Grip on printed card is what this part gives a line-following toy of about 230 g, half of which may rest on each wheel. It goes on a hub 23 mm across and 4.5 mm wide, with a ridge 0.5 mm high round the middle, 0.8 mm wide on top and 1.8 at its foot, and the axle runs 14 mm above the card. Fitting is by hand, children push the toy sideways, and it must not mark the card; 100,000 a year.

With the axle 14 mm up, the outside is 28 mm across. The width matches the hub at 4.5 mm.

I choose TPE because it grips card, can be injection moulded and needs no curing. It holds by its own stretch: the bore is 22.5 mm on a 23 mm hub, about 2%, so no glue is needed and a worn tyre can be changed. A groove 0.55 mm deep takes the hub's ridge and keeps the tyre from rolling off when the toy is pushed sideways.

That groove is an undercut in the mould. Stripping it off the core stretches the bore by 1.1 mm, about 5%, which soft TPE takes easily, so the core can stay solid. Thirty shallow grooves across the tread give it ribs, and the outer edges are bevelled by 0.6 mm.

The part in CadQuery (millimetres):

```python
"""Tyre."""

import cadquery as cq

WHEEL_D = 28
WHEEL_W = 4.5
HUB_D = 23
TYRE_STRETCH = 0.022

rim, middle, tread = HUB_D / 2 * (1 - TYRE_STRETCH), WHEEL_W / 2, WHEEL_D / 2
half = [(rim + 0.55, 0.45), (rim, 1), (rim, middle), (tread - 0.6, middle), (tread, middle - 0.6)]
tyre = (
    cq.Workplane("XZ")
    .polyline(half + [(r, -z) for r, z in half[::-1]])
    .close()
    .revolve(360, (0, 0), (0, 1))
)

# ribbed tread
grooves = (
    cq.Workplane("XY")
    .polarArray(tread, 0, 360, 30)
    .circle(0.45)
    .extrude(WHEEL_W / 2, both=True)
)

result = tyre.cut(grooves)
```
